A robot's upper arm is a tube between two cast joints. Design the connector used at each end.

Heights are from the joint's port face, positive toward the tube.
- Port: 117.6 mm outside, with a shoulder at −11, and 110 mm inside. Twelve unused radial screw holes pierce its wall at −5.5. Inside the bore, at −11, are eight M4 threads at 52 mm radius, 15° either side of each quarter. Two 5 mm dowels at 49 mm radius (90°, 270°) reach up to −3. A 1 mm O-ring lies on the shoulder.
- Port screws are M4 × 25 with a sealing O-ring under the head, as their holes open into the port. They must go in from the tube's side, with the tube fitted.
- Tube: 88 mm outside, 72 mm bore, its last 12.2 mm turned to 86.92 mm. Its end stands at +5, with eight M4 threads at 39.7 mm radius (22.5° + 45°n) and a 4 mm dowel at 0°.
- A wire guide needs two M3 threads at 47.5 mm radius (45°, 225°), from the port's side.
- Peak load is 325 N m, bending or twisting, when a joint's brake catches the moving arm.
- IP54. 3,000 a year.

Nearly everything here is round, so the collar is turned from 6061 tube; only the two lugs need milling.

A 5 mm web rests on the port face and carries the tube's end. The tube's eight screws pass through it from the port's side. Around the tube a bore of 87 mm, 12 mm deep, leaves 0.04 mm for retaining compound. It spreads the peak twist over some 3,200 mm²: 325,000 / 43.5 / 3,200 = 2.3 MPa.

The port screws sit in 7.5 mm counterbores that start 4.25 mm outside the tube, so a driver runs along it. In bending the worst one carries 2 × 325 / (8 × 0.052) = 1,560 N.

Two lugs reach down to the dowels, which take the twist at 325 / (2 × 0.049) = 3,320 N each. Their slots are 5.02 mm wide and 5.6 mm long radially, so only the angle is fixed.

The skirt ends 0.8 mm above the shoulder and squeezes the O-ring by 0.2 mm.

The model, in CadQuery:

```python
"""Collar. z = 0 is the joint's axis: the port face lies at z = 74, and the tube is toward +z."""

import math
import cadquery as cq

PITCH = {2.5: 0.45, 3: 0.5, 4: 0.7, 6: 1, 8: 1.25, 10: 1.5}
CLEAR = {2.5: 2.9, 3: 3.4, 4: 4.5, 6: 6.6, 8: 9}
BAND_T = 1.2


class Module:
    """The sizes of one size of joint module."""

    def __init__(self, r, port_r, port, ring):
        self.r = r
        self.port = port
        self.ring = ring
        self.band_r = port_r - BAND_T


LARGE = Module(r=61, port_r=60, port=74, ring=11)
DOWEL_PLAY = 0.02
UPPER_R, COLLAR_TOP, COLLAR_CIRCLE, COLLAR_SINK_D, COLLAR_SCREW_SEAT = 44, 91, 52, 7.5, 80.5
COLLAR_SCREWS = [quarter + side for quarter in (0, 90, 180, 270) for side in (-15, 15)]
UPPER_WALL = 8
UPPER_START = 79
COLLAR_CORD = 1
COLLAR_DOWEL = (5, 16)
COLLAR_DOWEL_R = 49
COLLAR_DOWELS = (90, 270)
LUG = (16, 10)
LUG_SLOT = (5.6, 8)
TUBE_CIRCLE = 39.7
TUBE_SCREWS = [22.5 + 45 * n for n in range(8)]
TUBE_DOWEL = (4, 10)
GUIDE_SCREW_R = 47.5
GUIDE_SCREWS = (45, 225)
GUIDE_THREAD = 6


def around(r, angles):
    """Points on a circle."""
    return [(r * math.cos(math.radians(angle)), r * math.sin(math.radians(angle))) for angle in angles]


def tap_drill_depth(m, depth):
    return depth + 2 * PITCH[m]


def tapped(m, depth):
    """A tapped hole up from z = 0, ending in the drill's point."""
    drill, end = m - PITCH[m], tap_drill_depth(m, depth)
    return (
        cq.Workplane("XZ")
        .polyline([(0, 0), (m / 2, 0), (m / 2, depth), (drill / 2, depth), (drill / 2, end), (0, end + 0.3 * drill)])
        .close()
        .revolve(360, (0, 0, 0), (0, 1, 0))
    )


COLLAR_START = LARGE.port - LARGE.ring + 0.8 * COLLAR_CORD  # the skirt squeezes an O-ring outside the port's radial holes
COLLAR_CROWN = [(LARGE.r, COLLAR_START), (LARGE.r, 66), (UPPER_R + 4, COLLAR_TOP)]  # a short skirt, then a tangent arc
COLLAR_INSIDE = [(UPPER_R - 0.2, COLLAR_TOP), (UPPER_R - 0.5, COLLAR_TOP - 0.3), (UPPER_R - 0.5, UPPER_START), (UPPER_R - UPPER_WALL, UPPER_START),
                 (UPPER_R - UPPER_WALL, LARGE.port), (LARGE.band_r + 0.04, LARGE.port), (LARGE.band_r + 0.04, COLLAR_START + 0.3), (LARGE.band_r + 0.34, COLLAR_START)]

collar = (
    cq.Workplane("XZ")
    .moveTo(*COLLAR_CROWN[0])
    .lineTo(*COLLAR_CROWN[1])
    .tangentArcPoint(COLLAR_CROWN[2], relative=False)
    .polyline(COLLAR_INSIDE, includeCurrent=True)
    .close()
    .revolve(360, (0, 0, 0), (0, 1, 0))
)

# two lugs reach down to the housing's dowels
lugs = (
    cq.Workplane("XY", origin=(0, 0, COLLAR_START))
    .pushPoints(around(COLLAR_DOWEL_R, COLLAR_DOWELS))
    .slot2D(*LUG)
    .extrude(LARGE.port - COLLAR_START)
)
lug_slots = (
    cq.Workplane("XY", origin=(0, 0, COLLAR_START))
    .pushPoints(around(COLLAR_DOWEL_R, COLLAR_DOWELS))
    .slot2D(LUG_SLOT[0], COLLAR_DOWEL[0] + DOWEL_PLAY, 90)
    .extrude(LUG_SLOT[1])
)
collar = collar.union(lugs).cut(lug_slots)

collar = (
    collar.copyWorkplane(cq.Workplane("XY", origin=(0, 0, COLLAR_TOP)))
    .pushPoints(around(COLLAR_CIRCLE, COLLAR_SCREWS))
    .cboreHole(CLEAR[4], COLLAR_SINK_D, COLLAR_TOP - COLLAR_SCREW_SEAT)
)

for x, y in around(GUIDE_SCREW_R, GUIDE_SCREWS):
    collar = collar.cut(tapped(3, GUIDE_THREAD).translate((x, y, LARGE.port)))

for angles, d in ((TUBE_SCREWS, CLEAR[4]), ([0], TUBE_DOWEL[0] + 0.02)):
    holes = (
        cq.Workplane("XY", origin=(0, 0, LARGE.port))
        .pushPoints(around(TUBE_CIRCLE, angles))
        .circle(d / 2)
        .extrude(UPPER_START - LARGE.port)
    )
    collar = collar.cut(holes)

result = collar
```
